Three stacks of electronics in a satellite need their tops closed, one lid each and three a year. The lid keeps loose objects off the top board and shields it.

It lies on an open frame of 280 by 200 mm with 6 mm corner radii and a 6 mm wall. The frame's inner corners are filled in, cut off at 45 degrees 24 mm along each side, and the screws pass through this solid metal. Four M6 cap screws, with heads of 10 mm, pass down through the lid and the whole stack at the corners of a 260 by 180 mm rectangle, centred on the frame. Nothing on the board comes within 10 mm of the frame's top.

The bay is in vacuum, so heat leaves the lid only through the frame and by radiation. Launch brings 7.5 g.

A flat plate does the whole job, because the frame already gives the height over the board. It follows the frame's outline, 280 by 200 mm with 6 mm corners, so nothing overhangs.

Aluminium 6061-T6, 2 mm thick, weighs 0.3 kg. At 7.5 g that is 22 N, or under 6 N for each screw, so the thickness is there for stiffness between the corners and for shielding. Folded edges would add stiffness that this load doesn't ask for.

The four holes are 6.6 mm, which lets long screws find their threads through a stack of frames. Outline and holes are laser-cut in one go. Black anodising helps the lid to radiate its heat to the bay. But the film insulates: anodised all over, the lid would have no sure electrical contact with the frame, so it would shield poorly against radio noise, and could charge up in orbit. The underside is therefore masked from the film where it lies on the frame, 6 mm wide along the edges and over the filled corners, and gets a conductive chromate coating there instead. The frame's designer is asked for the same on the top and underside of every frame in the stack, or the film still parts the lid from the aluminium bulkhead that the stack stands on.

The model, in FreeCAD:

```python
"""Electronics lid."""

import FreeCAD as App
import Part
from FreeCAD import Vector

CLEAR = {3: 3.4, 4: 4.5, 5: 5.5, 6: 6.6, 8: 9, 10: 11, 12: 13.5, 16: 17.5}  # ISO 273 medium
CASE = (280, 200)
CASE_BOLTS = (260, 180)
LID_T = 2


def corners_of(width, length):
    return [(x * width / 2, y * length / 2) for x in (-1, 1) for y in (-1, 1)]


def through(shape, d, points):
    box = shape.BoundBox
    holes = [Part.makeCylinder(d / 2, box.ZLength + 2, Vector(x, y, box.ZMin - 1)) for x, y in points]
    return shape.cut(holes)


# Black anodised, but the underside (z = 0) is masked where it lies on the frame, and chromated there
lid = Part.makeBox(*CASE, LID_T, Vector(-CASE[0] / 2, -CASE[1] / 2, 0))
lid = lid.makeFillet(6, [e for e in lid.Edges if e.BoundBox.ZLength > LID_T / 2])
lid = through(lid, CLEAR[6], corners_of(*CASE_BOLTS))

result = lid
Part.show(result)
```
